The stem is the visible neck between the foot and the ball of a small white camera stand. Datum: its lower seat, on the upright axis, with x toward the foot's tail.

Below, it stands in a round pocket 12.8 mm wide. A spigot 7.3 mm across rises 2.6 mm from the seat, with a flat 2.85 mm from the axis on the x side. Above, the ball's flat underside lies at 8.1 mm, and a spigot of the same section reaches 5.1 mm down from it. A 2.9 mm screw on the axis draws ball and foot together, and the stem must take all of that clamping.

Aiming the camera bends the stem with up to 0.2 N m and twists it with up to 0.14; neither end may turn. It is used indoors. Make 60,000 a year.

Since the two spigots leave 0.4 mm between them, a sleeve 8.1 mm tall is clamped end to end before they can touch. I mould it upright in white ABS.

The bore is 7.6 mm with a flat 3 mm from the axis, which leaves at least 0.15 mm a side round the spigots. The flat runs the full length, so one core makes the key for both ends. The core draws out downward, so the bore is tightest at the top and widens by 0.6 degrees a side.

Outside, the stem is 12.5 mm at the foot, which drops into the 12.8 mm pocket, and tapers by the same draft. That leaves a wall of about 2.4 mm. Its section modulus is near 160 mm³, so 0.2 N m bends it to about 1.3 MPa, far below what ABS carries. A fine upright line, 0.15 mm deep, runs down each side.

The model, in build123d:

```python
"""Stem."""

import math
from build123d import *

DRAFT = 0.6
STEM_D, STEM_Z0, STEM_Z1, STEM_LINE = 12.5, 6.4, 14.5, 0.15
STEM_BORE = 7.6
STEM_FLAT = 3


def keyed(less=0.0):
    """The stem's bore and the spigots in it: round, with one flat."""
    with BuildSketch() as section:
        Circle(STEM_BORE / 2 - less)
        with Locations((STEM_FLAT - less, 0)):
            Rectangle(STEM_BORE, STEM_BORE, align=(Align.MIN, Align.CENTER), mode=Mode.SUBTRACT)
    return section.sketch


height = STEM_Z1 - STEM_Z0
with BuildPart() as stem:
    with BuildSketch():
        Circle(STEM_D / 2)
    extrude(amount=height, taper=DRAFT)
    extrude(Pos(0, 0, height) * keyed(), amount=height, dir=(0, 0, -1), taper=-DRAFT, mode=Mode.SUBTRACT)
    for side in (0, 180):  # a fine upright line on each side
        with Locations(Rot(0, 0, side) * Pos(0, STEM_D / 2) * Rot(DRAFT, 0, 0) * Rot(0, 0, 45)):
            Box(STEM_LINE * math.sqrt(2), STEM_LINE * math.sqrt(2), 3 * height, mode=Mode.SUBTRACT)

result = stem.part
```
